Hold down a 6 kg battery in a mobile robot. The battery is 200 mm long, 124 mm wide and 170 mm high. Take the middle of its underside as the datum, with y along its length.

A cradle already holds its sides; your part stops it moving along y or lifting. M4 threads are ready at y = ±114, and the surface round them is level with the battery's underside. A foam pad, 28 x 150 x 3 mm, goes between your part and the battery's top and should be squeezed by about a third.

The terminals and their cover begin 28 mm from the centre line. A circuit board begins at y = 125. The battery must come out upward. The worst load is its own weight, 60 N, when the robot is turned over for repair. Build rate: 300 a year.

One hat-shaped strap does both jobs: its legs stop the battery lengthwise and its top holds it down. I bend it from 30 x 2 mm S235 flat bar, drill the feet in a jig and powder coat it. The width stays well clear of the terminals.

The legs are 201 mm apart inside, 1 mm more than the battery. The top's underside is 172.1 mm up, which squeezes the 3 mm foam to 2.1 mm and takes up differences in battery height.

With the robot upside down, 60 N spread over the pad bends the top by at most 30 x 100.5 − 30 x 37.5 = 1,890 N mm. Over a section modulus of 20 mm³ that is 95 N/mm², against a yield of 235; the foam's squeeze comes on top. The feet end at y = ±121.5, clear of the board, and their screws are reached from above.

The model, in build123d:

```python
"""Battery strap."""

from build123d import *

SHEET = 2
CLEAR = {3: 3.4, 4: 4.5, 5: 5.5, 6: 6.6}
BATTERY = (124, 200, 170)
STRAP_W = 30
STRAP_FOOT = 19
STRAP_SCREW = 114
STRAP_L = BATTERY[1] + 1 + 2 * SHEET
STRAP_GAP = 2.1


def holes(d, points, plane=Plane.XY, depth=60):
    """Round holes through whatever lies within depth of the plane."""
    with Locations(*[plane.location * Pos(*p) for p in points]):
        Cylinder(d / 2, 2 * depth, mode=Mode.SUBTRACT)


def rounded(points, radii):
    """A flat outline with a radius (or 0) at each corner."""
    face = Face(Wire.make_polygon(points))
    for point, r in zip(points, radii):
        if r:
            face = face.fillet_2d(r, [face.vertices().sort_by_distance(point)[0]])
    return face if face.normal_at().Z > 0 else -face


def bent_section(points, t, radii):
    """The section of a sheet whose one face runs through the points; the metal lies to their left, and radii are the inner ones."""
    path = [Vector(p) for p in points]
    ways = [(b - a).normalized() for a, b in zip(path, path[1:])]
    left = [Vector(-w.Y, w.X) for w in ways]
    other = [p + (a + b) * (t / (1 + a.dot(b))) for p, a, b in zip(path, left[:1] + left, left + left[-1:])]
    turns = [a.cross(b).Z > 0 for a, b in zip(ways, ways[1:])]
    near = [0, *(r + t * turn for r, turn in zip(radii, turns)), 0]
    far = [0, *(r + t * (not turn) for r, turn in zip(radii, turns)), 0]
    return rounded(path + other[::-1], near + far[::-1])


def hat_section(span, height, foot, t):
    """A hat standing on its feet: span over the legs, height over all."""
    a = span / 2
    return bent_section([(-a - foot, 0), (t - a, 0), (t - a, height - t), (a - t, height - t), (a - t, 0), (a + foot, 0)], t, [t] * 4)


with BuildPart() as strap:
    extrude(Plane.YZ * hat_section(STRAP_L, BATTERY[2] + STRAP_GAP + SHEET, STRAP_FOOT, SHEET), STRAP_W / 2, both=True)
    holes(CLEAR[4], [(0, -STRAP_SCREW), (0, STRAP_SCREW)])

result = strap.part
```
